The front half of a toy astronaut's backpack joins the pack to the robot's back and carries its charging electronics. With x rearward and z up from the floor, the back has sockets for 2.3 mm screws from inside at x 25.4, y ±18.5, z 81.3 and x 29.4, y ±20, z 57; the rear half meets it at x 44.3 (below z 54 the joint leans rearward by 23°, to x 50.4 at z 39.6), its 4 mm screw posts ending at x 39, y ±23.4, z 77.3 and y ±11.5, z 52.7; a circuit board's underside lies at x 43.8 on screws at y −14, z 60 and y 8, z 77.5; a door nut ends at x 51.7, y 19.9, z 67; hoses with 4.2 mm necks leave at y ±31.9, z 65.3; and a plug of 11.9 × 4.5 mm passes forward at y 3, z 60. Pulls reach 70 N at z 40, on either nozzle at y ±14.6; 100,000 a year.

All its screws should vanish, so the wells for the rear half's screws open forward, where the robot's back covers them. The base is moulded in ABS with 1.6 mm walls.

Four 5 mm posts run forward into the back's sockets. A 70 N pull at z 40 levers about the upper pair: 70 × 41 / 24 = 120 N on the two lower screws. It acts on one nozzle, 14.6 mm off the middle, so the nearer screw can take 120 × (20 + 14.6) / 40 = 104 N. The lower pilots end inside the pack, so bosses continue these posts behind the wall.

The hose holes are halved by the seam, so the hoses are laid in and trapped. A hollow post, 4.8 mm across, ends 0.3 mm from the door's nut: the nut can't fall in, and the screw's tip has room.

The lead window is 13 × 6 mm. Tanks, filler cap, flanges and nozzles are halved by the same seam and moulded on.

The model, in CadQuery:

```python
"""Backpack base."""

import math
import cadquery as cq

DRAFT = math.tan(math.radians(0.7))  # on walls along the draw
PLAY = 0.1  # round spigots and trapped pieces
BIG = dict(d=2.3, pilot=1.8, post=5.0, clear=2.5, well=4.8, spigot=1.9)  # thread, pilot, post, clearance hole, well, and how far a post enters its socket
SMALL = dict(d=2.0, pilot=1.6, post=4.0, clear=2.2, well=4.2, spigot=1.2)
WELL_FLOOR = 1.5
LEAD_IN = 0.3
BOARD_T = 1.0
PACK_X, PACK_SEAM, PACK_HALF, PACK_Z = (34, 58.3), 44.3, 29.2, (48, 86.7)
PACK_CORNERS, PACK_EDGE = (4.5, 12.5), 3.5  # upright corners at front and back; edges all round
PACK_WALL = 1.6
SKIRT_Z, SKIRT_INSET, TONGUE = 53.5, 1.1, (17, 12)  # the tongue's half width at its root and at its tip
LID, LID_PROUD = [(20.4, 81.2, 2), (23.3, 87, 2), (23.3, 95, 0)], 0.4  # the raised top panel: y, z, radius
TANK_Y, TANK_Z, TANK_R, TANK_X = (5.7, 14.5), 88.3, 4.1, (38.5, 48.8)
CAP_Y, CAP_D, CAP_TOP, COLLAR_D, COLLAR_TOP = -11.3, 11.5, 91.5, 15.8, 88.5
CAP_NOTCH = (0.8, 0.4, 1.8)  # width, depth, and how far it runs in over the top
DOOR_SCREW = (19.9, 67)
DOOR_EAR_X = 54.8
NUT_H, NUT_X = 1.6, DOOR_EAR_X - WELL_FLOOR  # ISO 4032 M2, and the face that it bears on
NUT_POST, NUT_PLAY = (4.8, 2.4), 0.3  # a hollow post of the base stands behind the nut
PORT_X = 52.3
USB_H = 7.5
CHARGE_X = PORT_X - USB_H  # the charge board's top
CHARGE_POSTS = [(-14, 60), (8, 77.5)]
PACK_SCREWS, PACK_JOINT = [(23.4, 77.3), (11.5, 52.7)], 39
PACK_MOUNTS = [(18.5, 81.3, 25.4), (20, 57, 29.4)]  # y, z, and the x of the seat in the back
WIRE_HOLE = (3, 60, 13, 6, 1.5)  # y, z, width, height, radius; the power plug passes it
FLANGE_Z, FLANGE_D, FLANGE_FACE, FLANGE_STEPS = 65.3, 19.6, 31.9, (14, 9.5)
NOZZLE_Y, NOZZLE_MOUTH, NOZZLE_TILT = 14.6, (50.4, 39.6), 23  # the mouth's x and z
NOZZLE_D, NOZZLE_MOUTH_D, NOZZLE_BORE, NOZZLE_CONE = 15.6, 12.6, 10.4, 5
HOSE_NECK = 4.2
HOSE_GRIP = 2

X, Y, Z = cq.Vector(1, 0, 0), cq.Vector(0, 1, 0), cq.Vector(0, 0, 1)


def rim(corners, workplane, grow=0.0):
    """A closed outline through corners (u, v, radius), counter-clockwise, grown all round by grow."""
    points, bends = [cq.Vector(u, v, 0) for u, v, _ in corners], []
    for k, (_, _, r) in enumerate(corners):
        a, b = (points[k] - points[k - 1]).normalized(), (points[(k + 1) % len(points)] - points[k]).normalized()
        turn = math.atan2(a.cross(b).z, a.dot(b))
        out = cq.Vector(a.y + b.y, -a.x - b.x, 0).normalized()
        tip, r = points[k] + out * (grow / math.cos(turn / 2)), r and max(r + math.copysign(1, turn) * grow, 0.2)
        reach = r * abs(math.tan(turn / 2))
        bends.append((tip - a * reach, tip - out * math.copysign(r / math.cos(turn / 2) - r, turn), tip + b * reach, r))
    last = bends[-1][2]
    outline = workplane.moveTo(last.x, last.y)
    for start, middle, end, r in bends:
        if (start - last).Length > 1e-6:
            outline = outline.lineTo(start.x, start.y)
        if r:
            outline = outline.threePointArc((middle.x, middle.y), (end.x, end.y))
        last = end
    return outline.close()


def oblong(u0, u1, v0, v1, r=0.0):
    return [(u0, v0, r), (u1, v0, r), (u1, v1, r), (u0, v1, r)]


def centred(u, v, wide, high, r=0.0):
    return oblong(u - wide / 2, u + wide / 2, v - high / 2, v + high / 2, r)


def both_sides(corners):
    """The corners of a right half, and their mirror image."""
    return corners + [(-u, v, r) for u, v, r in corners[::-1]]


def slab(corners, plane, a, b, grow=0.0, draft=0.0):
    """An outline drawn out from a to b along the plane's normal; draft is what it grows by for each millimetre."""
    start = rim(corners, cq.Workplane(plane).workplane(offset=a), grow)
    if not draft:
        return start.extrude(b - a)
    end = rim(corners, cq.Workplane(plane).workplane(offset=b), grow + draft * abs(b - a))
    return cq.Workplane(obj=cq.Solid.makeLoft([start.val(), end.val()], True))


def rod(at, way, length, d, draft=0.0):
    """A round bar or hole from a point along a direction; its radius grows by draft for each millimetre."""
    at = cq.Vector(at)
    if draft:
        return cq.Workplane(obj=cq.Solid.makeCone(d / 2, d / 2 + draft * length, length, at, way))
    return cq.Workplane(obj=cq.Solid.makeCylinder(d / 2, length, at, way))


def turned(corners, plane):
    """A section (r, z, radius) turned about the plane's normal."""
    section = cq.Plane(plane.origin, plane.xDir, plane.xDir.cross(plane.zDir))
    return rim(corners, cq.Workplane(section)).revolve(360, (0, 0, 0), (0, 1, 0))


def left_and_right(shape):
    return shape.mirror("XZ", union=True)


def post(tip, way, length, screw):
    """A screw post from its tip to its root."""
    return rod(tip, way, length, screw["post"], DRAFT)


def bore(mouth, way, depth, d, draft=0.0, lead=LEAD_IN):
    """A hole with a lead-in; it narrows by draft for each millimetre."""
    r = d / 2
    section = [(0, -0.5, 0), (r + lead, -0.5, 0), (r + lead, 0, 0), (r, lead, 0), (r - draft * depth, depth, 0), (0, depth, 0)]
    return turned(section, cq.Plane(mouth, normal=way))


def pilot(tip, way, depth, screw):
    """The hole that a thread-forming screw cuts its thread in."""
    return bore(tip, way, depth, screw["pilot"], 0.8 * DRAFT)


def well_tube(joint, way, length, screw):
    """The tube round a screw's well; its socket reaches over the post."""
    return rod(cq.Vector(joint) - way * screw["spigot"], way, length, screw["post"] + 2 * (PLAY + 1.05), DRAFT)


def well(joint, way, length, screw):
    """Socket with its lead-in, clearance hole and the well that the head sinks into."""
    socket, hole, r, mouth = screw["post"] / 2 + PLAY, screw["clear"] / 2, screw["well"] / 2, -screw["spigot"]
    section = [(0, mouth - 0.1, 0), (socket + 0.4, mouth - 0.1, 0), (socket, mouth + 0.5, 0), (socket, 0, 0), (hole, 0, 0), (hole, WELL_FLOOR, 0),
               (r, WELL_FLOOR, 0), (r + length * 0.8 * DRAFT, length, 0), (0, length, 0)]
    return turned(section, cq.Plane(joint, normal=way))


def mirrored(places):
    """Places (y, ...) on the left and on the right."""
    return [(s * y, *rest) for y, *rest in places for s in (-1, 1)]


def pack_block(inset, edge=PACK_EDGE, sink=0.0):
    """The backpack's rounded box, running on past the seam; sink moves its sides in alone."""
    end, past, (low, high) = PACK_X[0] + inset + sink, PACK_SEAM + 7, PACK_Z
    half, r = PACK_HALF - inset - sink, PACK_CORNERS[0] - inset
    far, near = end - 1, past + 1

    def lean(x):
        return (PACK_SEAM - x) * DRAFT

    plan = [(past, half - lean(past), 0), (end, half - lean(end), r), (end, -half + lean(end), r), (past, -half + lean(past), 0)]
    profile = [(near, high - inset - lean(near), 0), (far, high - inset - lean(far), 0), (far, low + inset + lean(far), 0), (near, low + inset + lean(near), 0)]
    box = slab(plan, "XY", 0, 100).intersect(slab(profile, "XZ", -50, 50))
    return (
        box.edges()
        .filter(lambda e: e.BoundingBox().zlen < 1 and abs(e.Center().x - past) > 0.1)
        .fillet(min(edge - inset, r - 0.2))
    )


def pack_zone(corners):
    """An outline seen from behind, drawn through the base with draft from the seam."""
    return slab(corners, "YZ", PACK_SEAM + 8, PACK_SEAM - 20, 8 * DRAFT, -DRAFT)


def skirt(inset):
    """The narrower lower part of the backpack."""
    return pack_block(inset + 0.15, PACK_EDGE + 0.8, SKIRT_INSET - 0.15).intersect(slab(oblong(0, 90, -50, 50), "XY", 40, SKIRT_Z + 4))


def tanks(inset):
    r, front = TANK_R - inset, TANK_X[0]
    section = [(0, front + inset, 0), (r - 0.08, front + inset, r - 0.8), (r + 0.04, PACK_SEAM + 3, 0), (0, PACK_SEAM + 3, 0)]
    bodies = [turned(section, cq.Plane((0, y, TANK_Z), -Z, X)) for y in TANK_Y]
    if not inset:
        return bodies
    necks = [slab(oblong(y - r + 0.7, y + r - 0.7, PACK_Z[1] - 3, TANK_Z), "YZ", PACK_SEAM + 3, PACK_SEAM - 2.5, 0, -DRAFT) for y in TANK_Y]
    return bodies + necks


def flanges(inset):
    """A stepped boss on each side; a hose is trapped in its middle."""
    r, face, (big, small) = FLANGE_D / 2 - inset, FLANGE_FACE, FLANGE_STEPS
    seat = face - HOSE_GRIP * inset / PACK_WALL
    if inset:
        steps = [(big / 2 - inset - 0.1, seat - 0.1, 0)]
    else:
        steps = [(big / 2, face - 0.4, 0.5), (small / 2 + 0.3, face - 0.3, 0), (small / 2 - 0.2, face - 0.06, 0)]
    section = [(0, 22 - inset, 0), (r, 22 - inset, 0), (r, face - 1.3 - inset, max(2 - inset, 0.8)), (big / 2 - inset, face - 1.1 - inset, 0), *steps, (0, seat + 0.05, 0)]
    return left_and_right(turned(section, cq.Plane((PACK_SEAM, 0, FLANGE_Z), X, Y)))


def tank_cap(inset):
    """The filler cap on its collar."""
    collar, r, foot, edge = COLLAR_D / 2 - inset, CAP_D / 2 - inset, PACK_Z[1] - 1 - 2 * inset, 0 if inset else 1
    section = [(0, foot, 0), (collar, foot, 0), (collar, COLLAR_TOP - 0.1 - inset, 0.6 * edge), (r, COLLAR_TOP - inset, 0), (r, CAP_TOP - 0.1 - inset, 0.4), (0, CAP_TOP + 0.05 - inset, 0)]
    return turned(section, cq.Plane((PACK_SEAM, CAP_Y, 0), X, Z))


def cap_notches():
    """Four grip notches: the first two lie on the seam."""
    r, (wide, deep, reach), foot = CAP_D / 2, CAP_NOTCH, COLLAR_TOP + 0.1
    corners = [(r - deep, foot, 0), (r + 0.5, foot, 0), (r + 0.5, CAP_TOP + 0.5, 0), (r - reach, CAP_TOP + 0.5, 0), (r - reach, CAP_TOP - deep, 0), (r - deep, CAP_TOP - deep - 0.05, 0)]
    return [slab(corners, cq.Plane((PACK_SEAM, CAP_Y, 0), way, way.cross(Z)), -wide / 2, wide / 2) for way in (Y, -Y, X, -X)]


def nozzle_frame():
    """At a nozzle's mouth: z points up its axis."""
    tilt = math.radians(NOZZLE_TILT)
    return cq.Plane(
        (NOZZLE_MOUTH[0], NOZZLE_Y, NOZZLE_MOUTH[1]),
        cq.Vector(math.cos(tilt), 0, math.sin(tilt)),
        cq.Vector(-math.sin(tilt), 0, math.cos(tilt)),
    )


def nozzles():
    r, mouth, frame = NOZZLE_D / 2, NOZZLE_MOUTH_D / 2, nozzle_frame()
    tube = turned([(0, 0, 0), (mouth, 0, 0), (r, NOZZLE_CONE, 0), (r, 20, 0), (0, 20, 0)], frame)
    crease = [(mouth - 0.2, -0.01, 0), (r + 1, -0.01, 0), (r + 1, NOZZLE_CONE + 0.4, 0), (r + 0.03, NOZZLE_CONE + 0.4, 0)]
    groove = slab(crease, cq.Plane(frame.origin, -frame.xDir, Y), -0.2, 0.2)
    return left_and_right(tube.intersect(level_zone(0, PACK_Z[0] + PACK_WALL - 0.2)).cut(groove))


def nozzle_bores():
    """The nozzles are ornaments: each ends at the backpack's floor, which leans from the seam for draft."""
    r, mouth, floor = NOZZLE_D / 2 - PACK_WALL, NOZZLE_BORE / 2, PACK_Z[0] + 0.1
    peak = NOZZLE_MOUTH[0] - (floor - NOZZLE_MOUTH[1]) * math.tan(math.radians(NOZZLE_TILT))
    under = slab([(30, 30, 0), (70, 30, 0), *((x, floor + (x - peak) * DRAFT, 0) for x in (70, 30))], "XZ", -40, 40)
    hole = turned([(0, -0.5, 0), (mouth, -0.5, 0), (mouth, 0, 0), (r, NOZZLE_CONE, 0), (r, 20, 0), (0, 20, 0)], nozzle_frame())
    return left_and_right(hole.intersect(under))


def pack_skin():
    root, tip = TONGUE
    full = both_sides([(tip, 40, 0), (tip, SKIRT_Z - root + tip, 0), (root, SKIRT_Z, 0.8), (40, SKIRT_Z, 0), (40, 100, 0)])
    body = (
        skirt(0)
        .union(pack_block(0).intersect(pack_zone(full)))
        .union(pack_block(-LID_PROUD).intersect(pack_zone(both_sides(LID))))
    )
    for boss in [*tanks(0), tank_cap(0), flanges(0)]:
        body = body.union(boss)
    body = body.intersect(pack_half()).union(nozzles().intersect(pack_half()))
    for notch in cap_notches():
        body = body.cut(notch)
    return body.cut(nozzle_bores())


def pack_room(inset=PACK_WALL):
    room = pack_block(inset).intersect(pack_zone(oblong(-40, 40, SKIRT_Z + inset, 100))).union(skirt(inset))
    for hollow in [*tanks(inset * 0.9), tank_cap(inset), flanges(inset)]:
        room = room.union(hollow)
    return room


def pack_half():
    """All on the base's side of the backpack's seam, which turns back at the bottom to run through the nozzles."""
    (x, z), lean = NOZZLE_MOUTH, math.tan(math.radians(NOZZLE_TILT))
    line = [(x + (z - 20) * lean, 20, 0), (PACK_SEAM, z + (x - PACK_SEAM) / lean, 0), (PACK_SEAM, 120, 0)]
    return slab([*line, (0, 120, 0), (0, 20, 0)], "XZ", -60, 60)


def hose_seats():
    """Half of each hole lies in the base and half in the cover."""
    return left_and_right(rod((PACK_SEAM, PACK_HALF, FLANGE_Z), Y, 5, HOSE_NECK + PLAY))


def make_backpack_base():
    back, behind_nut = CHARGE_X - BOARD_T, cq.Vector(NUT_X - NUT_H - NUT_PLAY, *DOOR_SCREW)

    room = pack_room()
    for y, z in mirrored(PACK_SCREWS):
        room = room.cut(well_tube((PACK_JOINT, y, z), -X, 8, SMALL))
    for y, z in CHARGE_POSTS:
        room = room.cut(post((back, y, z), -X, 10, SMALL))
    for y, z, x in mirrored(PACK_MOUNTS[1:]):
        room = room.cut(post((x + 9, y, z), -X, 5, BIG))

    base = pack_skin()
    for y, z, x in mirrored(PACK_MOUNTS):
        base = base.union(post((x, y, z), X, PACK_X[0] + 1.2 - x, BIG))
    base = base.cut(room).cut(hose_seats())
    for y, z in mirrored(PACK_SCREWS):
        base = base.cut(well((PACK_JOINT, y, z), -X, 6, SMALL))
    for y, z in CHARGE_POSTS:
        base = base.cut(pilot((back, y, z), -X, 8, SMALL))
    for y, z, x in mirrored(PACK_MOUNTS):
        base = base.cut(pilot((x, y, z), X, 7.8, BIG))
    return (
        base.cut(slab(centred(*WIRE_HOLE), "YZ", 30, 37))
        .union(rod(behind_nut, -X, behind_nut.x - PACK_X[0] - 1, NUT_POST[0], DRAFT))
        .cut(bore(behind_nut, -X, behind_nut.x - PACK_X[0] - PACK_WALL - 2, NUT_POST[1], 0.8 * DRAFT))
    )


def level_zone(low, high):
    return slab(oblong(-80, 80, -80, 80), "XY", low, high)


result = make_backpack_base()
```
